Two battery packs ride side by side under a drone, and need a floor. Each weighs 3.2 kg and measures 200 mm across the drone, 78 mm along it and 94 mm high; their middles are 41.5 mm either side of the datum, which is the centre of the rack. Two straps, 20 mm wide, go round both packs together, 22 mm either side of the centreline.

The floor lies on eight clamps with M3 bolts, at 100 and 215 mm along and 42 mm across, each way from the datum. The clamps hold two 16 mm rails, 57 mm either side of the centreline, whose tops are 4 mm below the floor. Each clamp is 24 mm long. Along the drone, 600 mm is free.

In a hard landing the packs press down with 690 N. Fifty a year, used outdoors, and every gram counts.

The bolts and straps place most of the holes; the question is how thick the sheet must be. Stiff enough to span the inner clamps at 690 N, it would be heavy. But the rails run only 4 mm underneath, and catch it if it sags that far. Then 3 mm of phenolic laminate is enough.

It is routed flat, 460 x 140 mm. That leaves 15 mm beyond the outer bolts and covers both rails. The packs overhang at their ends, which does no harm, since the rails lie well inside their length.

Four strap slots, 28 x 5 mm, sit 83 mm from the middle, right against the packs' outer sides, so the straps pull straight down. There they also just pass the inner clamps. Four windows, 70 x 26 mm, lighten the ends, where no pack stands.

The part in CadQuery (millimetres):

```python
"""Battery tray."""

import cadquery as cq

CLEAR = {3: 3.4, 4: 4.5, 5: 5.5, 6: 6.6, 8: 8.4}
FITTING_WALL = 3
EAR_SCREW = 4
RACK_D = 16
RAIL_V = 57
TRAY_L = 460
TRAY_W = 140
TRAY_T = 3
TRAY_CORNER = 10
TRAY_CLAMP_U = (100, 215)  # the inner clamps, beside the packs
TRAY_SCREW_V = RAIL_V - RACK_D / 2 - FITTING_WALL - EAR_SCREW
TRAY_WINDOWS = (-180, -135, 135, 180), (70, 26)
PACK_W = 78
PACK_CAP_WALL = 2
PACK_U = PACK_W / 2 + PACK_CAP_WALL + 0.5
STRAP_V = 22
STRAP_SLOT = (28, 5)
QUARTERS = [(1, 1), (-1, 1), (-1, -1), (1, -1)]
TRAY_SCREWS = [(u * along, v * TRAY_SCREW_V) for along in TRAY_CLAMP_U for u, v in QUARTERS]
STRAP_SLOTS = [(u * (PACK_U + (PACK_W + STRAP_SLOT[1]) / 2), v * STRAP_V) for u, v in QUARTERS]

result = (
    cq.Workplane("XY")
    .box(TRAY_L, TRAY_W, TRAY_T, centered=(True, True, False))
    .edges("|Z")
    .fillet(TRAY_CORNER)
    .faces(">Z")
    .workplane(origin=(0, 0, TRAY_T))
    .tag("top")
    .pushPoints([(u, 0) for u in TRAY_WINDOWS[0]])
    .slot2D(*TRAY_WINDOWS[1], angle=90)
    .cutThruAll()
    .workplaneFromTagged("top")
    .pushPoints(STRAP_SLOTS)
    .slot2D(*STRAP_SLOT, angle=90)
    .cutThruAll()
    .workplaneFromTagged("top")
    .pushPoints(TRAY_SCREWS)
    .hole(CLEAR[3])
)
```
